The front half of a toy robot's right sole holds one of the two rollers on which the foot slides apart; the heel half meets it at y = 0. From the sole's centre on that plane (x outward, y forward, z up), a 2 mm axle runs fore and aft at x −8, z −0.4 and ends at y 15, with a 16 mm roller at y 11.8–15.2 that may carry the whole toy, 4 N; the foot stands with its outer edge tilted up 8 degrees, and more as the legs spread. Two screw bosses of the leg, up to 5.2 mm thick, cross the plane at x −14.6, z 20.1 and x 10.3, z 9.4 and leave 5 mm of length free in front of it, and the leg's hem comes down to z 1.5–5.4. It is for indoor floors, at 200,000 a year.

Two holes on the leg's own screw bosses fix this piece without any screw of its own. Each loop is 5 mm long with a 5.3 mm hole, so closing the leg clamps it, and two loops stop it from turning.

The load enters at the axle. Its boss is 4.4 mm thick and hangs on a strut, 1.5–1.9 mm thick, that runs straight to the inner loop and takes most of the roller's force into the leg while the legs are closed. As they spread, the force turns across the strut, and the sole's thin shell carries it to the outer loop. The axle sits in a 2.03 mm hole and carries the roller on its free end.

The slot for the roller is 3.8 mm wide, which leaves 0.2 mm on each side. It opens down, inward and also up, since the roller stands higher than the sole's top, and it lies across the mould's opening, so it needs a slide; all else releases along y.

The shell is 1.6 mm ABS, ends in a rounded toe at y 28 and stays above the roller's tread, so only the roller touches the floor.

The model, in build123d:

```python
"""Right toe."""

import math
from functools import cache
from build123d import *

WALL = 1.6
THIN = 1.2  # wall round the axle's hole
DRAFT = 0.0175  # 1 degree
PIN_DRAFT = 0.011  # 0.6 degrees, on ribs and loops and in the axle's hole
CORNER_R = 0.6
SKIN_LEAN = 0.035  # 2 degrees at the seam of a lofted half
SKIN_RINGS = 22
FAR = 45  # past any skin
SEAM = 0.1
BOSS_D = 4.8
SPIGOT = 0.8
LOOP_R = 4.1
AXLE_D = 2
RUN = 0.2
LEG_SCREWS = ((9.5, -14), (-7.4, -28.3))
SOLE_PLACE, SOLE_EYE = Location((2.7, 0, -51), (0, 12, 0)), (10.3, 9.4)
SOLE_LOOP, SOLE_RIB, SOLE_WEB = 5, 1.3, 6  # toe and heel each hang on both lower screws of the leg, by loops of this length
SOLE = {1: ((-1, -15.1, 18.4, -7.85, 6.4, 2.7, 2.7), (8, -14.7, 17.8, -7.6, 6.15, 2.7, 2.7), (16, -14.1, 16, -7.35, 5.9, 2.6, 2.6),
            (22, -12.2, 12.8, -7.05, 4.6, 2.4, 2.4), (26, -8.5, 8.5, -6.2, 2.2, 2.2, 2.2), (28, -3.5, 3.5, -4.2, -0.4, 2, 2)),
        -1: ((-1, -15.1, 18.4, -7.85, 6.4, 2.7, 2.7), (8, -14.7, 18, -7.6, 5.9, 2.7, 2.7), (15, -14.1, 16.6, -7.35, 5, 2.7, 2.7),
             (19, -12.6, 14, -7.1, 3.8, 2.6, 2.6), (21.5, -9, 10, -6.2, 1.9, 2.4, 2.4), (22.7, -4, 5, -4.2, -0.4, 2, 2))}
SOLE_TIP = {1: (28.35, -0.5, 0.5, -2.6, -2, 2, 2), -1: (23, -0.1, 1.1, -2.6, -2, 2, 2)}
ROLLER = (-8, -0.37)
ROLLER_R = 8
ROLLER_Y = 11.8
ROLLER_W = 3.4
CUT = Mode.SUBTRACT


def pin(x, z, y0, y1, d, draft=DRAFT):
    """A round along y that is d across at y0 and widens toward y1."""
    plane, length = Plane((x, y0, z), x_dir=(0.6, 0, 0.8), z_dir=(0, y1 - y0, 0)), abs(y1 - y0)
    return Solid.make_cone(d / 2, d / 2 + draft * length, length, plane) if draft else Solid.make_cylinder(d / 2, length, plane)


def bar(xs, zs, y0, y1, draft=DRAFT):
    """A block along y that spans xs and zs at y0 and widens toward y1."""
    (x0, x1), (z0, z1), grow = sorted(xs), sorted(zs), draft * (y1 - y0)
    if y1 < y0:
        x0, x1, z0, z1 = x0 + grow, x1 - grow, z0 + grow, z1 - grow
    return Solid.make_wedge(x1 - x0, abs(y1 - y0), z1 - z0, -grow, -grow, x1 - x0 + grow, z1 - z0 + grow, Plane((x0, min(y0, y1), z0)))


def beyond(side, y=0.0):
    """All that lies past the seam of the half on that side."""
    return bar((-99, 99), (-99, 240), y, y - side * 2 * FAR, 0)


def rounded(rooms, radius, along=()):
    """The rooms of a half with their edges rounded, but for the seam: all of them, or those along the given ribs."""
    chosen = lambda edge: abs(edge.center().Y) > SEAM and (not along or any(rib.distance_to(edge @ 0.5) < SEAM for rib in along))
    return [room.fillet(radius, room.edges().filter_by(chosen)) for room in rooms]


def blend(rows, count):
    """Rows at even steps on smooth curves through the given ones, which never overshoot them."""
    steps = [math.hypot(b[0] - a[0], max(abs(v - u) for u, v in zip(a[1:5], b[1:5]))) for a, b in zip(rows, rows[1:])]
    rates = [[(v - u) / h for u, v in zip(a, b)] for a, b, h in zip(rows, rows[1:], steps)]
    slopes = [rates[0], *([2 * p * q / (p + q) if p * q > 0 else 0 for p, q in zip(a, b)] for a, b in zip(rates, rates[1:])), rates[-1]]
    out = []
    for i in range(count):
        s, k = i * sum(steps) / (count - 1), 0
        while k < len(steps) - 1 and s > steps[k]:
            s, k = s - steps[k], k + 1
        t, h = s / steps[k], steps[k]
        out.append([(1 + 2 * t) * (1 - t) ** 2 * a + t * (1 - t) ** 2 * h * p + t * t * (3 - 2 * t) * b + t * t * (t - 1) * h * q
                    for a, b, p, q in zip(rows[k], rows[k + 1], slopes[k], slopes[k + 1])])
    return out


def on_row(row, angle, side):
    """A point of the section (z, x0, x1, y0, y1, n behind, n in front); n is 2 for an ellipse and more for a fuller one. A half leans in by its draft."""
    z, x0, x1, y0, y1, n_rear, n_front = row
    c, s = math.cos(math.radians(angle)), math.sin(math.radians(angle))
    n = n_rear if side < 0 else n_front
    r = (abs(c) ** n + abs(s) ** n) ** (-1 / n)
    if not side:
        return Vector((x0 + x1) / 2 + (x1 - x0) / 2 * r * c, (y0 + y1) / 2 + (y1 - y0) / 2 * r * s, z)
    y = (y0 if side < 0 else y1) * r * s
    return Vector((x0 + x1) / 2 + ((x1 - x0) / 2 - SKIN_LEAN * y * side) * r * c, y, z)


@cache
def skin(rows, side, depth=0.0):
    """The solid that lies depth under a lofted skin: its front (side 1) or rear half (-1), which runs a little past y = 0, or all of it (0)."""
    rings, wires = blend(rows, SKIN_RINGS), []
    angles = range(-15, 196, 15) if side else range(0, 360, 15)
    for k, row in enumerate(rings):
        points = []
        for a in angles:
            around = on_row(row, a + 1, side) - on_row(row, a - 1, side)
            along = on_row(rings[min(k + 1, SKIN_RINGS - 1)], a, side) - on_row(rings[max(k - 1, 0)], a, side)
            points.append(on_row(row, a, side) - around.cross(along).normalized() * (depth * (side or 1)))
        if k in (0, SKIN_RINGS - 1):
            level = sum(p.Z for p in points) / len(points)
            points = [Vector(p.X, p.Y, level) for p in points]
        curve = Edge.make_spline(points, periodic=not side, parameters=list(range(len(points) + (not side))))
        wires.append(Wire([curve, Edge.make_line(points[-1], points[0])] if side else [curve]))
    return Solid.make_loft(wires)


def loop_hole(x, z, side, gap):
    """Fits a screw boss of the leg, in front of the seam or behind it."""
    return pin(x, z, -gap - 1, gap + 1, BOSS_D + SEAM + 2 * DRAFT * (SPIGOT + gap + gap * (side > 0)), 0)


def sole_skin(side, depth=0.0):
    lofted = Plane.XZ * skin(SOLE[side] + (SOLE_TIP[side],) * (not depth), 0, depth)
    return lofted.mirror(Plane.XZ) if side > 0 else lofted


def leg_screws():
    """Each screw of the right leg, and the room that it leaves for the sole's loops."""
    eye = (SOLE_PLACE * Pos(SOLE_EYE[0], 0, SOLE_EYE[1])).position
    return [(*LEG_SCREWS[0], 0), (*LEG_SCREWS[1], SOLE_LOOP), (eye.X, eye.Z, SOLE_LOOP)]


def roller_slot(side):
    return Solid.make_box(2 * ROLLER_R + 6, ROLLER_W + 2 * RUN, 2 * ROLLER_R + 6, Plane((ROLLER[0] - ROLLER_R - 5.6, side * (ROLLER_Y + ROLLER_W / 2) - ROLLER_W / 2 - RUN, ROLLER[1] - ROLLER_R - 5.6)))


def sole_loops():
    """Where the leg's two lower screws pass the sole."""
    points = [(SOLE_PLACE.inverse() * Pos(x, 0, z)).position for x, z, gap in leg_screws() if gap]
    return [(point.X, point.Z) for point in points]


def sole_strut(side, thick, draft):
    """A rib from the roller's axle up to the inner loop."""
    x, z = sole_loops()[0]
    lean = Location((ROLLER[0], 0, ROLLER[1]), (0, math.degrees(math.atan2(x - ROLLER[0], z - ROLLER[1])), 0))
    return lean * bar((-thick / 2, thick / 2), (0, math.dist(ROLLER, (x, z))), 0, side * 30, draft)


@cache
def sole_half(side):
    (x, z), ((_, top), (outer_x, outer_z)) = ROLLER, sole_loops()
    rib_x = outer_x - LOOP_R + 0.2
    ribs = [sole_strut(side, WALL, PIN_DRAFT), bar((rib_x, rib_x + SOLE_RIB), (-12, outer_z), 0, side * 30, PIN_DRAFT),
            pin(x, z, 0, side * 30, AXLE_D + 2 * THIN, PIN_DRAFT)]
    with BuildSketch(Plane.YZ) as gusset:
        Polygon(*[(side * y, h) for y, h in ((0, z), (ROLLER_Y, z), (ROLLER_Y, z + ROLLER_R + 0.8), (SOLE_LOOP, top - LOOP_R - 0.5), (SOLE_LOOP, top), (0, top))][::side], align=None)
    with BuildPart() as sole:
        add(sole_skin(side))
        add(sole_strut(side, WALL + 2 * SEAM, -PIN_DRAFT) & extrude(gusset.sketch, 30, both=True, mode=Mode.PRIVATE))
        add(bar((outer_x - SOLE_WEB / 2, outer_x + SOLE_WEB / 2), (0, outer_z), side * SOLE_LOOP, 0))  # under the outer loop
        add([pin(*at, side * SOLE_LOOP, 0, 2 * (LOOP_R - PIN_DRAFT * SOLE_LOOP), PIN_DRAFT) for at in sole_loops()])
        add([beyond(side), *rounded(sole_skin(side, WALL).cut(*ribs, beyond(side)).solids(), CORNER_R, ribs)], mode=CUT)
        add([roller_slot(side), pin(x, z, side * ROLLER_Y, -side, AXLE_D + 0.03, PIN_DRAFT), *(loop_hole(*at, side, SOLE_LOOP) for at in sole_loops())], mode=CUT)
    return sole.part


result = sole_half(1)
```
